This level bar joins two vertical legs in a drone's welded landing frame. A second bar meets it at mid-length and steadies the cargo hook.

- The legs are round, 35 mm in diameter, with their axes 409.5 mm apart.
- The steadying bar, 30 mm in diameter, is welded square to it, level, midway between the legs.
- When the slung load swings 30°, that bar pushes or pulls with 600 N.
- All joints are welded, and the ends are closed by them.
- The frame is coated afterwards and lives outdoors.

Eighty are needed each year.

The hook's push lands at mid-span, on a weld. Taken as a beam resting on the legs, the bar bends by 600 N × 409.5 mm / 4 = 61 N m. A 6061 tube of 32 × 2 mm sees 46 MPa from that, under half of the roughly 110 MPa left beside a weld.

At 32 mm the bar is also slimmer than the 35 mm legs. Its whole end then lands on the leg's flank, and the weld can run right round.

It is sawn from stock tube, and each end is notched with a 35 mm cutter centred on the leg's axis. The two notches set the spacing of the legs in the jig, so their distance matters more than the saw cut.

A 3 mm hole in the underside, 100 mm from one leg's axis, vents the tube during welding and lets water drain.

The part in CadQuery (millimetres):

```python
"""Side bar."""

import math
import cadquery as cq

ARMS = 8
ARM_STEP = 360 / ARMS
LEG_CIRCLE = 535
LEG_NEAR = LEG_CIRCLE * math.sin(math.radians(ARM_STEP / 2))
LEG_D, BAR_D, GEAR_WALL = 35, 32, 2
WELD_VENT_D = 3

length = 2 * LEG_NEAR
# How far along a member the hole lies that lets the air out while it is welded shut.
vent_place = round(length / 4, -1)

bar = cq.Workplane("XY").circle(BAR_D / 2).circle(BAR_D / 2 - GEAR_WALL).extrude(length)
notches = (
    cq.Workplane("YZ")
    .pushPoints([(0, 0), (0, length)])
    .circle(LEG_D / 2)
    .extrude(BAR_D, both=True)
)
vent = cq.Workplane("YZ").center(0, vent_place).circle(WELD_VENT_D / 2).extrude(-BAR_D)

result = bar.cut(notches).cut(vent)
```
